- Roof and end walls of the battery bay under a drone.
- Datum: middle of the bay floor's top, x to the nose, z up.
- It hangs at z = 98 from four M4 posts at (±92, ±53). Two beams, 22 mm wide and 12 deep, back the roof there.
- Floor: end flanges with outer faces at x = ±168.8, reaching down to z = -18, with M3 nuts at y = ±40 and ±112, z = -11.
- Two packs on trays, 75.2 mm high in all, slide in from -y.
- Nose and tail fittings: 27 mm cable collars at z = 62, each with four screws on a 40 mm square.
- Three cable ways, 28 mm, through the roof at x = -134, 0 and 134.
- A divider is screwed on at (±19, -116) and (±19, 84). Two corner housings need M3 threads at x = ±144 and ±158, z = 88, on the -y side.
- Load: packs and box, 240 N in a 2.5 g jolt.
- Outdoors; 50 a year.

One bent sheet can be roof and both end walls, so no joint is needed where the load passes from walls to roof. At 50 a year, laser cutting and a press brake need no tooling. 5052 bends well and stands the weather; the sheet is 1.2 mm.

The end walls stand just outside the floor's flanges and reach down as far as they do, to z = -18, where one row of screws joins both. The long sides stay open for the packs. Only a 15 mm lip turns down there: it stiffens the roof's edge, carries the clinch nuts for the corner housings, and ends at z = 83, above the packs. The lips are bent first, then the walls.

Strength leaves enough to spare. A wall's narrowest section, beside the cable collar, is 78 x 1.2 mm, and half the load gives 1.3 MPa. Bending asks more of the roof: that half, 120 N, pulls 77 mm outside the posts. The two beams, of the same 1.2 mm sheet, take these 9.2 N m at about 55 MPa. They end at x = ±155, and the last 14 mm to the wall are roof alone: if only 50 mm of its width works at each beam, 120 N x 14 mm on 24 mm³ gives 70 MPa. 5052-H32 yields at about 190 MPa. So roof and walls are windowed with 10 mm corners, keeping full strips where beams, screws and cable ways need them.

The model, in CadQuery:

```python
"""Bay hood."""

import cadquery as cq

CLEAR = {3: 3.4, 4: 4.5}                    # clearance holes
POSTS = (184, 106)
BAY_H = 98
BAY_T = 1.2
WALL_X = 170
HOOD_Y = 125
SKIRT = 18
LIP = 15
CHIMNEYS, CHIMNEY_D = (-134, 0, 134), 28            # cable ways
PORT_Z = 62
PORT_COLLAR = 27
PORT_SCREWS = (40, 40)
WALL_SCREWS, WALL_SCREW_Z = (-112, -40, 40, 112), -11
DIVIDER_SCREWS = [(x, y) for x in (-19, 19) for y in (-116, 84)]
CORNER_HEADS = (144, 158)
CORNER_HEAD_Z = 88
SIDES = (1, -1)


def corners(size, at=(0, 0)):
    return [(at[0] + i * size[0] / 2, at[1] + j * size[1] / 2) for i in SIDES for j in SIDES]


def channel(length, width, depth, t):
    """A sheet with both ends in x bent down, with an inside radius of one thickness."""
    base = cq.Workplane("XY", origin=(0, 0, BAY_H - depth))
    outside = base.box(length, width, depth, centered=(True, True, False)).edges("|Y and >Z").fillet(2 * t)
    inside = base.box(length - 2 * t, width, depth - t, centered=(True, True, False)).edges("|Y and >Z").fillet(t)
    return outside.cut(inside)


PORT_HOLES = corners(PORT_SCREWS, (0, PORT_Z))
LIP_Y = HOOD_Y + 2 * BAY_T

# roof with its side walls, then the lips at front and back
walls = channel(2 * WALL_X, 2 * HOOD_Y, BAY_H + SKIRT, BAY_T)
lips = channel(2 * LIP_Y, 2 * WALL_X - 10, LIP, BAY_T).rotate((0, 0, 0), (0, 0, 1), 90)
hood = walls.union(lips)

# windows in the roof
roof = cq.Workplane("XY", origin=(0, 0, BAY_H))
for size, points in (
    ((76, 80), [(-72, 0), (72, 0)]),
    ((24, 42), [(0, -89), (0, 89)]),
    ((116, 44), corners((188, 180))),
):
    hood = hood.cut(roof.pushPoints(points).rect(*size).extrude(-BAY_T).edges("|Z").fillet(10))

# windows in the side walls
hood = hood.cut(
    cq.Workplane("YZ")
    .pushPoints([(-74, 48), (74, 48)])
    .rect(72, 68)
    .extrude(WALL_X, both=True)
    .edges("|X")
    .fillet(10)
)

# ports and screws in the side walls
for d, points in (
    (PORT_COLLAR + 0.6, [(0, PORT_Z)]),
    (CLEAR[3], PORT_HOLES + [(y, WALL_SCREW_Z) for y in WALL_SCREWS]),
):
    hood = hood.cut(cq.Workplane("YZ").pushPoints(points).circle(d / 2).extrude(WALL_X, both=True))

# corner heads in the front lip
hood = hood.cut(
    cq.Workplane("XZ", origin=(0, -LIP_Y, 0))
    .pushPoints([(i * x, CORNER_HEAD_Z) for i in SIDES for x in CORNER_HEADS])
    .circle(4.2 / 2)
    .extrude(-BAY_T)
)

# cable ways and screws in the roof
for d, points in (
    (CHIMNEY_D, [(x, 0) for x in CHIMNEYS]),
    (CLEAR[4], corners(POSTS)),
    (CLEAR[3], DIVIDER_SCREWS),
):
    hood = hood.cut(roof.pushPoints(points).circle(d / 2).extrude(-BAY_T))

result = hood
```
